Each arm of a crop-spraying drone ends in a housing that carries the motor on top and shelters its controller. 1,200 a year.

Datum: where the motor's upright axis crosses the arm's axis; x points outward; mm.
- Arm: a 40 mm tube that ends at x = -50, with a 3.2 mm hole in its top at x = -69. The motor must stay upright on it.
- Motor: seats at z = 23, with a 30 mm spigot 2 long and four M4 threads on a 38 mm circle. Its shaft turns on sealed bearings and reaches down to z = 17. Its leads come down through a 10 mm hole at x = 35.5.
- Controller: 86 x 48 board, its corners cut off by 9 mm at 45°, centred on the motor axis, carried by a lid from below. The lid seats at z = -23, with M3 screws at x = -43.5 and 41.5, y = ±23.5. Leads loop up to z = 15.
- Supply leads arrive through the tube.
- Lift 132 N, motor torque 5.7 N m.
- Spray and dust must stay out.

A thin box with a round neck on its end would waste most of a billet, so I cast it in A356 by investment casting and machine both faces, the two bores, the screw holes and the slit.

The box is 96 x 58 x 46 mm with 2.5 mm walls, 1.7 mm in the grooves along its flanks. That leaves 2.5 mm on each side of the board, 1.5 mm at its outer end and 0.7 mm at its outer corners. The roof is 4 mm, under the motor's screws. Its inner face lies at z = 19, clear of the leads. Thick corners take blind M3 threads for the lid, so none of these opens into the room.

The neck is bored 40.1 mm and grips 35 mm of tube. A 1.5 mm slit, 28 mm deep, lets four M3 screws draw it shut. A clamp alone could turn, so one M3 screw through a ridge on top keys the tube and keeps the motor upright. The supply leads enter through a 20 mm hole, sized for a grommet. Paint covers the outside.

The model, in FreeCAD:

```python
"""Motor pod. The casting, machined; four screws draw its slit neck onto the tube."""

import math

import FreeCAD as App
import Part
from FreeCAD import Vector

ROTOR_R = 825
JOINT_R = 402  # from the drone's centre to the joint where the arm folds
CLEAR = {3: 3.4, 4: 4.5, 5: 5.5}
PITCH = {3: 0.5, 4: 0.7, 5: 0.8, 6: 1}
LEAD_IN = 0.5
BOND = 0.1
SLIP = 0.1  # play on the diameter of a clamp before it is drawn shut
SLIT = 1.5
FLANGE_LEN = 13
TUBE_D = 40
TUBE_LEN = 360
TUBE_R = JOINT_R + FLANGE_LEN
POD_IN = TUBE_R + TUBE_LEN + 1 - ROTOR_R  # the tube ends short of its socket's floor
POD_OUT, POD_W, POD_H, POD_CORNER, POD_EDGE = 47, 58, 46, 6, 2.5
POD_WALL, POD_ROOF, POD_POST, POD_ROOM_R, POD_COVE = 2.5, 4, 11.5, 8, 1.5
NECK_D, NECK_LEN, NECK_BLEND, NECK_WAY, NECK_SLIT_LEN, KEY_SCREW_X = 45, 36, 7.5, 20, 28, POD_IN - 20
NECK_BORE, NECK_RIDGE = TUBE_D + SLIP, 24  # the ridge, with flanks at this angle, gives the key screw a seat and its thread
PINCH_REACH, PINCH_H, PINCH_SEAT, PINCH_SPOT_D = 28, 12, 5, 7
PINCH_SCREWS = [(POD_IN - back, y) for back in (31, 19) for y in (-25, 25)]
FLANK_SLOTS, FLANK_SLOT, FLANK_SLOT_DEPTH = [(x, z) for x in (-21, 19) for z in range(-12, 13, 8)], (30, 6), 0.8  # ribs stand between them
COVER_THREAD = 8
COVER_INSET = 5.5
COVER_SCREWS = [(x, side * (POD_W / 2 - COVER_INSET)) for x in (POD_IN + COVER_INSET, POD_OUT - COVER_INSET) for side in (-1, 1)]
PILOT_D = 30
VENT_D = 10
VENT_R = 35.5
MOTOR_PCD = 38


def polygon(points):
    return Part.Face(Part.makePolygon(points + points[:1]))


def circle_of(d, count, start=45):
    angles = [math.radians(start + 360 * k / count) for k in range(count)]
    return [(d / 2 * math.cos(a), d / 2 * math.sin(a)) for a in angles]


ALONG_X = Vector(1, 0, 0)


def pod_outline(inset=0, heel=0, nose=POD_CORNER):
    x0, x1, y = POD_IN + inset, POD_OUT - inset, POD_W / 2 - inset
    side = [(x0, heel - y), (x0 + heel, -y), (x1 - nose, -y), (x1, nose - y)][0 if heel else 1:]
    return polygon([Vector(x, y, 0) for x, y in side + [(x, -y) for x, y in side[::-1]]])


def pod_room():
    ceiling = POD_H / 2 - POD_ROOF
    outline = pod_outline(POD_WALL, POD_POST, POD_POST).translated(Vector(0, 0, ceiling - POD_H))
    room = outline.extrude(Vector(0, 0, POD_H))
    corners = [e for e in room.Edges if abs(e.CenterOfMass.z - (ceiling - POD_H / 2)) < 0.01]
    room = room.makeFillet(POD_ROOM_R, corners)
    return room.makeFillet(POD_COVE, [e for e in room.Edges if e.CenterOfMass.z > ceiling - 0.01])


def neck_outline(stock):
    r, ridge_top = NECK_D / 2, POD_H / 2 + stock
    # the blend between the round neck and a pinch lug
    z = PINCH_H / 2 + NECK_BLEND
    centre = Vector(0, math.sqrt((r + NECK_BLEND) ** 2 - z ** 2), z)
    tip = Vector(0, PINCH_REACH, PINCH_H / 2)
    foot = Vector(0, centre.y, PINCH_H / 2)
    root = centre * (r / (r + NECK_BLEND))
    middle = centre + (foot + root - centre * 2).normalize() * NECK_BLEND
    # the ridge, its flanks tangent to the neck
    angle = math.radians(NECK_RIDGE)
    shoulder = Vector(0, r * math.sin(angle), r * math.cos(angle))
    crest = Vector(0, shoulder.y - (ridge_top - shoulder.z) / math.tan(angle), ridge_top)
    crown = (root + shoulder).normalize() * r

    def at(p, side, up=1):
        return Vector(0, side * p.y, up * p.z)

    def half(side):
        """One side of the neck, from the crest of the ridge down to the root of the lug."""
        return [
            Part.LineSegment(at(crest, side), at(shoulder, side)),
            Part.Arc(at(shoulder, side), at(crown, side), at(root, side)),
            Part.Arc(at(root, side), at(middle, side), at(foot, side)),
            Part.LineSegment(at(foot, side), at(tip, side)),
            Part.LineSegment(at(tip, side), at(tip, side, -1)),
            Part.LineSegment(at(tip, side, -1), at(foot, side, -1)),
            Part.Arc(at(foot, side, -1), at(middle, side, -1), at(root, side, -1)),
        ]

    belly = Part.Arc(at(root, 1, -1), Vector(0, 0, -r), at(root, -1, -1))
    ridge = Part.LineSegment(at(crest, -1), at(crest, 1))
    lines = half(1) + [belly] + half(-1)[::-1] + [ridge]
    return Part.Face(Part.Wire([line.toShape() for line in lines]))


def flank_slot(x, y, z):
    half, r = FLANK_SLOT[0] / 2, FLANK_SLOT[1] / 2
    y -= FLANK_SLOT_DEPTH
    a, b = Vector(x - half, y, z - r), Vector(x + half, y, z - r)
    c, d = Vector(x + half, y, z + r), Vector(x - half, y, z + r)
    outline = Part.Wire([
        Part.LineSegment(a, b).toShape(),
        Part.Arc(b, Vector(x + half + r, y, z), c).toShape(),
        Part.LineSegment(c, d).toShape(),
        Part.Arc(d, Vector(x - half - r, y, z), a).toShape(),
    ])
    return Part.Face(outline).extrude(Vector(0, 2 * FLANK_SLOT_DEPTH, 0))


def pod_casting(stock=0):
    """A box for the speed controller, open below, with ribbed flanks and a neck; stock lies on both faces and in both bores."""
    top, mouth = POD_H / 2, POD_IN - NECK_LEN
    high, half, edge = top + stock, POD_W / 2, POD_EDGE + stock
    casting = pod_outline().translated(Vector(0, 0, -high)).extrude(Vector(0, 0, 2 * high))
    across = polygon([Vector(POD_IN, y, z) for y, z in [
        (-half, -high), (half, -high), (half, high - edge),
        (half - edge, high), (edge - half, high), (-half, high - edge),
    ]])
    casting = casting.common(across.extrude(Vector(-2 * POD_IN, 0, 0)))
    neck = neck_outline(stock).translated(Vector(mouth, 0, 0)).extrude(Vector(NECK_LEN, 0, 0))
    casting = casting.fuse(neck).removeSplitter()

    start = Vector(mouth, 0, 0)
    casting = casting.cut(Part.makeCylinder(NECK_BORE / 2 - stock, NECK_LEN - stock, start, ALONG_X))
    casting = casting.cut(Part.makeCylinder(NECK_WAY / 2, NECK_LEN + POD_WALL + 1, start, ALONG_X))
    casting = casting.cut(pod_room())
    casting = casting.cut(Part.makeCylinder((PILOT_D + BOND) / 2 - stock, POD_H))
    casting = casting.cut(Part.makeCylinder(VENT_D / 2, POD_H, Vector(VENT_R, 0, 0)))
    slots = [flank_slot(x, side * POD_W / 2, z) for side in (1, -1) for x, z in FLANK_SLOTS]
    return casting.cut(slots).removeSplitter()


top, mouth = POD_H / 2, POD_IN - NECK_LEN
pod = pod_casting()
pod = pod.cut(Part.makeCylinder(3 / 2, 5, Vector(KEY_SCREW_X, 0, top - 5)))
pod = pod.cut(Part.makeCone(NECK_BORE / 2 + LEAD_IN, NECK_BORE / 2, LEAD_IN, Vector(mouth, 0, 0), ALONG_X))
pod = pod.cut(Part.makeBox(2 * NECK_SLIT_LEN, 2 * POD_W, SLIT, Vector(mouth - NECK_SLIT_LEN, -POD_W, -SLIT / 2)))
for x, y in PINCH_SCREWS:
    pod = pod.cut(Part.makeCylinder(3 / 2, POD_H, Vector(x, y, -top)))
    pod = pod.cut(Part.makeCylinder(CLEAR[3] / 2, top, Vector(x, y, 0)))
    pod = pod.cut(Part.makeCylinder(PINCH_SPOT_D / 2, top, Vector(x, y, PINCH_SEAT)))
for x, y in COVER_SCREWS:
    pod = pod.cut(Part.makeCylinder(3 / 2, COVER_THREAD, Vector(x, y, -top)))
    pod = pod.cut(Part.makeCylinder((3 - PITCH[3]) / 2, COVER_THREAD + 2, Vector(x, y, -top)))
for x, y in circle_of(MOTOR_PCD, 4):
    pod = pod.cut(Part.makeCylinder(CLEAR[4] / 2, POD_H, Vector(x, y, 0)))

result = pod.removeSplitter()
Part.show(result)
```
